A worm opens and shuts the thumb of a small prosthetic hand, and this is the gear between the worm and the thumb's shaft. The worm is hardened steel, single-start, left-handed, module 0.5, 6.8 mm in pitch diameter, and passes 14.45 mm below the shaft. The shaft has a 3.98 mm square with corners rounded to 4.97 mm. The gear works in a housing slot 5 mm wide, which runs from 7.4 mm behind the shaft to 6.1 mm in front of it and has 1.6 mm corners. It must turn with the shaft and must also keep it from sliding endways. It swings 25°, of which 23.5° open the thumb from rest and 1.5° shut it, carries 1.33 N m in each pinch and 2.65 N m in a knock, and must itself end the opening stroke on a flat in the housing, 6 mm below the shaft and just in front of the slot. The shaft is pushed through the gear after the gear is in its slot. Yearly number: 300; the teeth run in grease.

The shaft arrives last, so the gear can't be pressed or bonded to it beforehand. A broached square bore of 4.02 mm slides over the shaft's square and carries the torque. An M2.5 set screw, opposite the teeth, then locks it endways; the hub's 3 mm of wall just takes a 3 mm screw.

The hub is 4.8 mm wide in the 5 mm slot, which leaves the shaft 0.1 mm of play each way.

Against a hard worm the material is hard-drawn phosphor bronze. Five teeth of a 44-tooth wheel cover the swing, 3.6 mm wide and throated round the worm, so that they touch along lines. The piece is turned as a wheel, milled down to its fan and hobbed. A foot next to the fan lies flat on the housing at the end of the opening stroke, so the stop is a face and not a tooth.

The part in CadQuery (millimetres):

```python
"""Thumb sector. z runs along the shaft's axis, x down to the worm through the middle tooth, and -y forward. AXLE_Z and NOSE_TOP are the heights of the shaft and of the housing's flat, its nose, in the hand."""

import math
import cadquery as cq

AXLE_Z = 4
OPEN = 23.5
MODULE = 0.5
BACKLASH = 0.05
WORM_D = 6.8
WHEEL_TEETH = 44
SECTOR_TEETH = 5
SECTOR_W = 3.6
SECTOR_HUB = 5
BOSS_W = 4.8
THROAT_DEPTH = 0.35
THUMB_SET = 0.75 * 360 / WHEEL_TEETH  # at rest, this gear stands so far forward of its middle
LEAD_ANGLE = math.degrees(math.atan(MODULE / WORM_D))
NOSE_TOP = -2
SLOT_R = 1.6
SQUARE = 4
SQUARE_PLAY = 0.02
SET_SCREW_D = 2.5


def rotated(x, y, angle):
    """The point turned about the origin by an angle in degrees."""
    a = math.radians(angle)
    return (x * math.cos(a) - y * math.sin(a), x * math.sin(a) + y * math.cos(a))


def headings(circles):
    """The direction, in radians, of the tangent from each circle (centre, radius) to the next."""
    steps = [(b[0] - a[0], b[1] - a[1], s - r) for (a, r), (b, s) in zip(circles, circles[1:])]
    return [math.atan2(dy, dx) - math.asin(grow / math.hypot(dx, dy)) for dx, dy, grow in steps]


def gear_wire(module, teeth, count, turn=0.0, shift=0.0, z=0.0):
    """Involute teeth of 20 degrees, one of them on +x; only count of them about +x on a plain root circle, at height z. The profile is shifted outward by shift."""
    pitch, pressure = module * teeth / 2, math.radians(20)
    base, root, tip = pitch * math.cos(pressure), pitch - 1.25 * module + shift, pitch + module + shift

    def involute(a):
        return math.tan(a) - a

    def half(r):
        thickness = math.pi * module / 2 + 2 * shift * math.tan(pressure) - BACKLASH
        return thickness / (2 * pitch) + involute(pressure) - involute(math.acos(min(base / r, 1)))

    def at(r, a):
        return (r * math.cos(a + math.radians(turn)), r * math.sin(a + math.radians(turn)))

    middle = root + (tip - root) * 0.45
    middles = [math.tau * (k - count // 2) / teeth for k in range(count)]
    wire = cq.Workplane("XY", origin=(0, 0, z)).moveTo(*at(root, middles[0] - half(root)))
    for a, following in zip(middles, [*middles[1:], middles[0] + math.tau]):
        wire = (
            wire.threePointArc(at(middle, a - half(middle)), at(tip, a - half(tip)))
            .threePointArc(at(tip, a), at(tip, a + half(tip)))
            .threePointArc(at(middle, a + half(middle)), at(root, a + half(root)))
            .threePointArc(at(root, (a + following) / 2), at(root, following - half(root)))
        )
    return wire.close().val()


WHEEL_M = MODULE / math.cos(math.radians(LEAD_ANGLE))
WHEEL_TIP, THROAT_R, FAN = WHEEL_M * WHEEL_TEETH / 2 + MODULE - 0.02, WORM_D / 2, 17.8
WHEEL_RIM, THROAT_W = WHEEL_TIP + THROAT_DEPTH, 2 * math.sqrt(THROAT_R**2 - (THROAT_R - THROAT_DEPTH)**2)
STOP_REACH, STOP_R, NOTCH_REACH = 7.6, 1.2, 3.7  # the foot, and the notch behind it: forward from the shaft as the foot lands


def sector_outline(body):
    """What is kept of the turned wheel: a fan that reaches past its rim, on the circles of the body."""
    corners = [rotated(WHEEL_RIM + 0.2, 0, a) for a in (-FAN, 0, FAN)]
    turns = headings([(corners[2], 0), *body, (corners[0], 0)])
    outline = cq.Workplane("XY").moveTo(*corners[2])
    for ((x, y), r), start, end in zip(body, turns, turns[1:]):
        sweep = (end - start) % math.tau if r > 0 else -((start - end) % math.tau)
        first, middle, last = (
            (x + r * math.sin(start + sweep * t), y - r * math.cos(start + sweep * t)) for t in (0, 0.5, 1)
        )
        outline = outline.lineTo(*first).threePointArc(middle, last)
    return outline.lineTo(*corners[0]).threePointArc(corners[1], corners[2]).close()


def sector_foot(turn):
    """The circles of a foot that lies flat on the housing's nose when its sector stands at that turn."""
    drop = AXLE_Z - NOSE_TOP
    return [(rotated(drop - r, -reach, turn), r) for reach, r in ((STOP_REACH, STOP_R), (NOTCH_REACH, -SLOT_R))]


THUMB_BODY = [((0, 0), SECTOR_HUB), *sector_foot(THUMB_SET - OPEN)]  # stops the opening hand


def sector(body):
    """Five teeth of a worm wheel: tips, flanks and roots wrap round the worm."""
    def teeth(z):
        twist = math.degrees(math.asin(z / THROAT_R)) / WHEEL_TEETH
        return gear_wire(WHEEL_M, WHEEL_TEETH, SECTOR_TEETH + 2, -twist, THROAT_R - math.sqrt(THROAT_R**2 - z**2), z)

    half = SECTOR_W / 2
    wheel = (
        cq.Workplane("YZ")
        .moveTo(WHEEL_RIM, -THROAT_W / 2)
        .threePointArc((WHEEL_TIP, 0), (WHEEL_RIM, THROAT_W / 2))
        .lineTo(WHEEL_RIM, half + 1)
        .lineTo(0, half + 1)
        .lineTo(0, -half - 1)
        .lineTo(WHEEL_RIM, -half - 1)
        .close()
        .revolve(360, (0, 0), (0, 1))
    )
    toothed = cq.Solid.makeLoft([teeth(k * half / 2) for k in range(-2, 3)])
    return (
        wheel.intersect(sector_outline(body).extrude(SECTOR_W, both=True))
        .intersect(cq.Workplane(obj=toothed))
    )


BOSS_R = SECTOR_HUB - 0.1  # the bosses keep the teeth out of the slot's round corners

bosses = cq.Workplane("XY").circle(BOSS_R).extrude(BOSS_W / 2, both=True)
square_bore = (
    cq.Workplane("XY")
    .box(SQUARE + SQUARE_PLAY, SQUARE + SQUARE_PLAY, 2 * BOSS_W)
    .edges("|Z")
    .fillet(0.5)
)
set_screw = cq.Workplane("YZ").circle(SET_SCREW_D / 2).extrude(-2 * SECTOR_HUB)  # M2.5

result = sector(THUMB_BODY).union(bosses).cut(square_bore).cut(set_screw)
```
